First bone of a prosthetic index or ring finger, 600 a year. Datum: knuckle axis, x to the tip, z to the palm (mm).

- Knuckle: hub 9.0 wide on a 3 mm pin, turning 90°.
- Middle joint at x 38, z 2: hub 9.4 wide on a 3 mm pin, turning about 99°.
- Both pins are 12.5 long under a 4.3 mm head, with a 4 mm screw head at the other end.
- Drive pin, 2 x 12, at x 11.5, z 8.5, in a link 6.8 wide. It pulls toward the wrist with 250 N. When the finger is knocked shut, the pin must be free to run through x 15.1, z 8 to x 18.5, z 6.
- Two 1 mm strips, 6.4 over their outsides, on pins 8 long, cross from x 6.3, z -3.8 to x 41, z 8.2.
- A return spring round the middle joint's pin rests one leg on the inside of the back, at z -3.6, x 30 to 32, with 10 N at most.
- The next finger's axis is 19.4 away. Between the fingers stand knuckle pin heads 4.5 high, which reach 10.75 from their own finger's axis.
- Sweat, dust and knocks.

Links and strips have to pass through this bone, so it's a hollow beam: two cheeks with a channel 7.2 mm wide between them. The back stays closed in the middle, and a short bridge on the palm's side ties the cheeks.

It's milled in 7075-T6 from both sides, then hollowed, and anodised. Inside corners are rounded to suit the cutters. At its widest it measures 15.4 mm, which leaves 4 mm to the next finger. At the knuckle a pin head stands in that gap, and leaves about 1 mm: 19.4 - 10.75 - 7.5.

The forks are 9.2 and 9.6 mm wide, 0.1 mm clear of each hub side. Recesses of 4.6 mm take the pin heads, with their seats 12.46 mm apart, so the 12.5 mm pins don't squeeze the forks.

A curved slot, 2.2 mm wide, takes the drive pin. Pulling, the pin bears on its near end: 250 N / (2 x 2.4 x 2 mm) = 26 MPa. In a knock it runs along the slot, and the drive isn't loaded.

The model, in CadQuery:

```python
"""Proximal phalanx."""

import math
import cadquery as cq

PIN = 2  # link pins, ISO 8734
PIVOT = 3  # finger and thumb pivots
PIVOT_GRIP = 12.5
FINGERS = {"index": (83.5, 30, 4.8, 38, 49.5), "middle": (86, 10.6, 2.6, 44, 49.5), "ring": (85, -10, -1.3, 38, 49.5), "little": (81.5, -30, -2.5, 35.5, 38.5)}
MIDDLE_Z = 2
HUB_HALF = 4.5
DISTAL_HALF = 4.7
CHANNEL_HALF = 3.6
SIDE_PLAY = 0.1
FORK_HALF, TIP_FORK_HALF = HUB_HALF + SIDE_PLAY, DISTAL_HALF + SIDE_PLAY
ROOT_EAR, TIP_EAR, PIVOT_SINK = 4.5, 4.2, 4.6
DRIVE_PIN, SLOT = (11.5, 8.5), ((15.1, 8), (18.5, 6))  # the drive pin lies at the slot's near end
NOTCH_X, WINDOW_X, BRIDGE_BACK, CHANNEL_Z = 17.5, 22.5, 10, (-3.6, 11.2)


def slab(x0, x1, half, low, high):
    """A block from low to high, even about y = 0, with rounded upright edges."""
    block = cq.Workplane("XY").box(x1 - x0, 2 * half, high - low, centered=False)
    return block.edges("|Z").fillet(2).translate((x0, -half, low))


def last_below(values, at):
    """The index of the last of the rising values that is not above at."""
    return sum(v <= at for v in values) - 1


def eased(rows, at):
    """The row at a first value, on curves through the rows that never overshoot them."""
    k = min(max(last_below([r[0] for r in rows], at), 0), len(rows) - 2)
    rate = lambda i: [(b - a) / (rows[i + 1][0] - rows[i][0]) for a, b in zip(rows[i], rows[i + 1])]
    slope = lambda i: rate(0) if i == 0 else rate(i - 1) if i == len(rows) - 1 else [2 * p * q / (p + q) if p * q > 0 else 0 for p, q in zip(rate(i - 1), rate(i))]
    h = rows[k + 1][0] - rows[k][0]
    t = min(max((at - rows[k][0]) / h, 0), 1)
    return (at, *((1 + 2 * t) * (1 - t) ** 2 * a + t * (1 - t) ** 2 * h * p + t * t * (3 - 2 * t) * b + t * t * (t - 1) * h * q
                  for a, b, p, q in list(zip(rows[k], rows[k + 1], slope(k), slope(k + 1)))[1:]))


def on_section(row, turn):
    """A point of a row's outline; turn runs from 0 at y1 over z1 to pi at y0."""
    x, y0, y1, z0, z1, n, mid = row
    c, s = math.cos(turn), math.sin(turn)
    r = (abs(c) ** n + abs(s) ** n) ** (-1 / n)
    return cq.Vector(x, (y0 + y1) / 2 + (y1 - y0) / 2 * r * c, mid + (z1 - mid if s > 0 else mid - z0) * r * s)


def section(row):
    """A row's outline: two splines that meet on the widest line."""
    edges = []
    for way in (1, -1):
        fine = [on_section(row, way * k * math.pi / 240) for k in range(241)]
        run = [0]
        for a, b in zip(fine, fine[1:]):
            run.append(run[-1] + (b - a).Length)
        spots = [(last_below(run, s), s) for s in (run[-1] * k / 14 for k in range(1, 14))]
        points = [fine[0], *(fine[i] + (fine[i + 1] - fine[i]) * ((s - run[i]) / (run[i + 1] - run[i])) for i, s in spots), fine[-1]]
        tangents = [cq.Vector(0, 0, k * way * run[-1] / 14) for k in (1, -1)]
        edges.append(cq.Edge.makeSpline(points, tangents=tangents, parameters=list(range(15)), scale=False))
    return cq.Wire.assembleEdges(edges)


def body(rows, count=14):
    """A smooth solid along x through rows."""
    first, last = rows[0][0], rows[-1][0]
    laid = [eased(rows, first + (last - first) * k / (count - 1)) for k in range(count)]
    return cq.Workplane(obj=cq.Solid.makeLoft([section(r) for r in laid]))


def proximal_side(length, half):
    """The phalanx from the side, before it is rounded; a third number in a point rounds that corner."""
    tip, bridge = MIDDLE_Z, length - BRIDGE_BACK
    points = [(-ROOT_EAR, ROOT_EAR, ROOT_EAR - 0.1), (-ROOT_EAR, -ROOT_EAR, ROOT_EAR - 0.1), (2, -ROOT_EAR, 2), (5, -2.3, 2), (8.4, -2.3, 2), (11, -9), (length - 7.5, -9),
              (length - 5.5, tip - TIP_EAR, 2), (length + TIP_EAR, tip - TIP_EAR, TIP_EAR - 0.1), (length + TIP_EAR, tip + TIP_EAR, TIP_EAR - 0.1), (length - 6.5, tip + TIP_EAR, 2.5),
              (bridge, 10, 2), (bridge, 14), (8.2, 14), (5.5, ROOT_EAR, 2)]
    side = cq.Workplane("XZ").workplane(offset=-half).polyline([p[:2] for p in points]).close().extrude(2 * half)
    for p in points:
        if len(p) > 2:
            side = side.edges(cq.selectors.NearestToPointSelector((p[0], 0, p[1]))).fillet(p[2])
    return side


length = FINGERS["index"][3]

rows = [(-5, -7.3, 7.3, -7.6, 10, 3.6, 0), (3, -7.5, 7.5, -7.6, 12.2, 3.2, 0.4), (10, -7.7, 7.7, -7.2, 12.6, 2.9, 1), (22, -6.9, 6.9, -6.2, 12.5, 2.8, 1.8),
        (length - 8, -7, 7, -5.3, 12.3, 3, 2), (length + 5, -7.3, 7.3, -5.2, 10.5, 3.6, 2)]
floor, ceiling = CHANNEL_Z

channel = (
    cq.Workplane("XY")
    .box(length - WINDOW_X + 2.1, 2 * CHANNEL_HALF, ceiling - floor, centered=False)
    .edges("|X")
    .fillet(3)
    .translate((WINDOW_X - 2.1, -CHANNEL_HALF, floor))
)

# The curved slot, in which the drive pin slides when a blow folds the finger.
slot = (
    cq.Workplane("XZ")
    .workplane(offset=-9)
    .moveTo(*DRIVE_PIN)
    .threePointArc(*SLOT)
    .offset2D((PIN + 0.2) / 2)
    .extrude(18)
)

phalanx = (
    body(rows, count=10)
    .intersect(proximal_side(length, 9))
    .cut(slab(-9, 8, FORK_HALF, -9, 14))
    .cut(slab(0, NOTCH_X, CHANNEL_HALF, -9, 14))
    .cut(slab(0, WINDOW_X, CHANNEL_HALF, floor, 14))
    .cut(channel)
    .cut(slab(length - BRIDGE_BACK, length + 9, CHANNEL_HALF, floor, 14))
    .cut(slab(length - 6.2, length + 9, TIP_FORK_HALF, -9, 14))
    .cut(slab(length - 8.6, length + 9, TIP_FORK_HALF, 2.4, 14))  # the coupling pin swings into it
    .cut(slot)
)

pivots = [(0, 0), (length, MIDDLE_Z)]
phalanx = phalanx.cut(cq.Workplane("XZ").workplane(offset=-9).pushPoints(pivots).circle(PIVOT / 2).extrude(18))
for way in (1, -1):
    sinks = cq.Workplane("XZ").workplane(offset=way * (PIVOT_GRIP / 2 - 0.02)).pushPoints(pivots).circle(PIVOT_SINK / 2).extrude(way * 3)
    phalanx = phalanx.cut(sinks)

result = cq.Workplane(obj=max(phalanx.solids().vals(), key=lambda s: s.Volume()))
```
